The stand of our boring machine has two folded sides, 380 mm apart over their outer faces, and needs a panel that ties them together at the upper front and keeps the stand from racking. It also carries the machine's name badge.

Heights are from the floor, widths from the centre line. The sides offer flat faces from about 141 to 184 mm out, with M8 bolts at ±168, at heights 428 and 578. The machine's bed begins at 608 and must stay clear. The badge is an oval of 238 x 112, centred at height 501, glued on.

Take a sideways push of 300 N at the stand's top, 608 up, with the feet free to turn at the floor, and let this panel resist it alone. We build 300 stands a year.

Racking puts a couple on each side of the stand: 150 N x 608 mm = 91 N·m. The two bolts there are 150 mm apart, so each takes 608 N sideways. The couple also lifts one side and presses the other, which adds about 270 N upright per bolt. Together that is about 670 N, and 28 MPa bearing pressure in a 3.04 mm sheet.

A flat plate does this in its own plane, so it needs no folds: laser-cut S235, powder coated. It is 378 mm wide, 1 mm short of the stand's sides at each edge, and 200 mm high, from 405 to 605, which leaves 3 mm under the bed. That height holds both bolt rows and the whole badge on one flat face. The corners are rounded to 5 mm, and the four holes are 9 mm, to take up the tolerance of the folded sides.

CAD program (build123d, mm):

```python
"""Front panel. z = 0 is its lower edge, 405 mm above the floor; x = 0 is its rear face, and -x points to the front."""

from build123d import *

FRONT = (-1, 0, 0)
REAR = (1, 0, 0)
UP = (0, 0, 1)
BOTH = (-1, 1)
CLEAR = {4: 4.5, 5: 5.5, 6: 6.6, 8: 9, 10: 11, 14: 14.5}
STAND_W = 380
STAND_T = 3.04
FLANGE_BOLT_Y = 168
PANEL_Z, PANEL_W, PANEL_H, PANEL_R, PANEL_BOLT_Z = 405, STAND_W - 2, 200, 5, (428, 578)


def across(x):
    return Plane.YZ.offset(x)


def seat(at, way=UP, spin=0):
    """The place of a piece whose own z points that way."""
    return Plane(at, x_dir=UP if way[0] else REAR, z_dir=way).location * Rot(0, 0, spin)


def centred(width, middle=0):
    return middle - width / 2, middle + width / 2


def oblong(us, vs, r=0):
    return [(us[0], vs[0], r), (us[1], vs[0], r), (us[1], vs[1], r), (us[0], vs[1], r)]


def outline(plane, points):
    """A sketch through corners (u, v) or (u, v, radius)."""
    with BuildSketch(plane) as sketch:
        with BuildLine():
            Polyline(*[p[:2] for p in points], close=True)
        make_face()
        for u, v, r in (p for p in points if len(p) > 2 and p[2]):
            fillet(sketch.vertices().sort_by_distance((u, v, 0))[0], r)
    return sketch.sketch


def boss(places, way, d, length, mode=Mode.ADD):
    with Locations(*[seat(at, way) for at in places]):
        Cylinder(d / 2, length, align=(Align.CENTER, Align.CENTER, Align.MIN), mode=mode)


def drill(places, way, d, depth):
    boss(places, way, d, depth, Mode.SUBTRACT)


def prism(plane, points, length, mode=Mode.ADD):
    extrude(outline(plane, points), length, dir=plane.z_dir, mode=mode)


with BuildPart() as panel:
    prism(across(-STAND_T), oblong(centred(PANEL_W), (0, PANEL_H), PANEL_R), STAND_T)
    drill([(0, s * FLANGE_BOLT_Y, z - PANEL_Z) for s in BOTH for z in PANEL_BOLT_Z], FRONT, CLEAR[8], STAND_T)

result = panel.part
```
